Operators of a hand-guided handling arm need short instructions in view while they hold its control bar. Two of these plates carry them, side by side on the front of the control column. Heights are from the column's foot, x from its middle.

- They lie on a flat aluminium sheet 150 mm wide, centred at x = ±43, height 114.
- The sheet's button-head screws, 7.6 mm across, are at x = ±55, heights 23 and 175, and must stay free.
- The control bar, 38 mm across, stands upright in front of the middle and hides what is behind it.
- Gloved hands pass close by; edges must not catch.
- The column is wiped clean.
- 40 pieces a year.

Seen from the front, the bar covers everything within 19 mm of the middle. Each plate is therefore 46 mm wide: it starts at x = 20, just clear of the bar, and ends at 66, 9 mm inside the sheet's edge.

The height is 74 mm, which spans 77 to 151. The upper screw's head begins at about 171, so a key has 20 mm of room, and the lower one is further off still.

I cut the plate from 1.5 mm two-layer acrylic, a thin black face on a white core. It is wipeable and flat, the laser leaves a smooth edge, and so thin a plate gives a glove little to catch; corners are rounded to 2 mm. It has no holes. Glue holds it, which spares two more leaks through the sheet behind. Left and right plates are the same.

A blank plate would instruct nobody. Nine short lines therefore say how to move, stop and release. Letters must be at least 4 mm high to read from 0.8 m; these capitals are about 4.3 mm. The longest line is about 38 mm wide, which leaves 4 mm at each side. The laser engraves them 0.2 mm deep, through the black face into the white core, so that wiping can't take them off. Each plate carries the whole text: when the operator leans to one side and the bar hides part of one plate, the other is in view.

CAD program (build123d, mm):

```python
"""Legend plate. The origin is the middle of its glued back, at x = 43 or -43 and height 114 on the column; y points up, z toward the operator."""

from build123d import *

LEGEND_T = 1.5
LETTER_SIZE, LETTER_DEPTH = 6, 0.2  # capitals about 4.3 high, cut through the black face into the white core
LINES = [(31, "HOLD BAR"), (24, "TO MOVE"), (14, "LET GO"), (7, "TO STOP"),
         (-3, "TO RELEASE"), (-10, "SET DOWN"), (-17, "HOLD TOP"), (-24, "+ BOTTOM"), (-31, "BUTTONS")]  # height of each line's middle, and its words


def outline(corners):
    """A sketch through corners (x, y) or (x, y, radius)."""
    with BuildSketch() as sketch:
        Polygon(*[c[:2] for c in corners], align=None)
        for x, y, radius in (c for c in corners if len(c) == 3):
            fillet(sketch.vertices().sort_by_distance((x, y, 0))[0], radius)
    return sketch.sketch


def rectangle(x0, x1, y0, y1, radius=0):
    return [(x, y, radius) if radius else (x, y) for x, y in ((x0, y0), (x1, y0), (x1, y1), (x0, y1))]


def prism(corners, z0, z1, mode=Mode.ADD, plane=Plane.XY):
    extrude(plane.offset(z0) * outline(corners), z1 - z0, dir=plane.z_dir, mode=mode)


with BuildPart() as part:
    prism(rectangle(-23, 23, -37, 37, 2), 0, LEGEND_T)
    with BuildSketch(Plane.XY.offset(LEGEND_T)):  # the engraved text
        for y, words in LINES:
            with Locations((0, y)):
                Text(words, LETTER_SIZE, align=(Align.CENTER, Align.CENTER))
    extrude(amount=-LETTER_DEPTH, mode=Mode.SUBTRACT)

result = part.part
```
